This rotor carries three swinging blades under a lawn mower and turns at 2,800 rpm. Heights count upward from the blades' lower face. It hangs under a metal hub with a 34 mm flange at height 4 and a 12 mm spigot below it, and three M4 screws on a 25 mm circle join the two. Each blade pivots 64 mm from the axis on a shoulder screw with an M4 thread; the shoulder ends at height 1.5, and the thread reaches 8. A blade is 18 mm wide and 0.6 mm thick, and reaches 26 mm from its pivot. It pulls outward with 16 N, and more when it strikes a stone. It must be free to swing right round below the rotor. The guard's roof is at height 15 and its wall 94 mm from the axis. Wet grass packs against everything, and the blades must stop quickly, so inertia counts. 40,000 a year.

Low inertia and many pieces point to a moulded disc rather than a steel one. PA6-GF30 is tough enough for stone strikes, and its slight swelling in the wet does no harm here because no bearing sits in it.

The disc is 150 mm across, so it covers the blades' pivots and leaves the cutting ends outside. Its underside is flat at height 1.5, and a blade can fold back under it. The web is only 2.5 mm thick. A rim up to height 8 and six low ribs of 1.8 mm stiffen it from above.

Three bosses of 10 mm take threaded inserts from the top. Each insert stands on a ledge 1.7 mm thick, so tightening the blade's screw pulls it against plastic and not out of it.

A bore of 12.1 mm centres the disc on the hub's spigot, and three holes of 4.5 mm pass the screws. All of it opens in one pull.

The part in build123d (millimetres):

```python
"""Disc."""

import functools
import math
from build123d import *

def tan(degrees):
    return math.tan(math.radians(degrees))


def polar(r, degrees, x=0, y=0):
    return x + r * math.cos(math.radians(degrees)), y + r * math.sin(math.radians(degrees))


def ring_of(count, r, first=0, x=0, y=0):
    return [polar(r, first + 360 * k / count, x, y) for k in range(count)]


DISC_D = 150
BLADE_R = 64
DISC_PCD = 25
CUT = Mode.SUBTRACT


def outline(points, r=0, inset=0, z=0):
    """A closed counter-clockwise outline with round corners (a point's third number, or r), drawn in by inset."""
    bends = []
    for k, point in enumerate(points):
        before, here, after = (Vector(p[0], p[1], z) for p in (points[k - 1], point, points[(k + 1) % len(points)]))
        come, go = (here - before).normalized(), (after - here).normalized()
        turn = math.atan2(come.cross(go).Z, come.dot(go))
        inward = Vector(-come.Y - go.Y, come.X + go.X).normalized()
        here += inward * inset / math.cos(turn / 2)
        radius = point[2] if len(point) > 2 else r
        radius = max(radius - math.copysign(1, turn) * inset, 0.3) if radius else 0
        run = radius * abs(math.tan(turn / 2))
        bends.append((here - come * run, here + inward * math.copysign(radius, turn) * (1 / math.cos(turn / 2) - 1), here + go * run))
    edges = []
    for (start, middle, end), following in zip(bends, bends[1:] + bends[:1]):
        edges += [Edge.make_three_point_arc(start, middle, end)] if (end - start).length > 1e-6 else []
        edges.append(Edge.make_line(end, following[0]))
    return Wire(edges)


def section(profile):
    """Half a section of a round piece, as (radius, height)."""
    return Face(Wire.make_polygon([(r, 0, z) for r, z in profile]))


def prism(points, r, root, tip, inset=0, draft=1, on=Plane.XY):
    """An outline raised from root to tip; it narrows toward the tip by the draft."""
    return on * Solid.make_loft([outline(points, r, inset, root), outline(points, r, inset + abs(tip - root) * tan(draft), tip)], True)


def post(x, y, d, root, tip, draft=0.7, on=Plane.XY):
    """A round boss or bore of diameter d at its tip, wider toward its root by the draft."""
    base, high = Plane((x, y, root), z_dir=(0, 0, tip - root)), abs(tip - root)
    return on * (Solid.make_cone(d / 2 + high * tan(draft), d / 2, high, base) if draft else Solid.make_cylinder(d / 2, high, base))


def hole(x, y, d, start, end, on=Plane.XY):
    return post(x, y, d, start, end, 0, on)


def rib(a, b, thick, root, tip, draft=0.6, on=Plane.XY):
    """A straight rib from a to b, that thick at its tip."""
    side = Vector(b[1] - a[1], a[0] - b[0]).normalized() * thick / 2
    points = [(p[0] + s * side.X, p[1] + s * side.Y) for p, s in ((a, 1), (b, 1), (b, -1), (a, -1))]
    return prism(points, 0, tip, root, 0, -draft, on)


INSERT_Z = 3.2


@functools.cache
def make_disc():
    r = DISC_D / 2
    with BuildPart() as disc:
        revolve(section([(6.05, 1.5), (r, 1.5), (r - 0.3, 8), (r - 2.3, 8), (r - 2.6, 4), (6.05, 4)]), Axis.Z)
        add([rib(polar(20, a), polar(r - 1.5, a), 1.8, 3, 7) for a in range(0, 360, 60)] + [post(*at, 10, 3, INSERT_Z + 6) for at in ring_of(3, BLADE_R)])
        add([hole(*at, 4.5, 0, 5) for at in ring_of(3, DISC_PCD / 2, 60)] + [hole(*at, d, z, 11) for at in ring_of(3, BLADE_R) for d, z in ((4.2, 0), (5, INSERT_Z))], mode=CUT)
    return disc.part


result = make_disc()
```
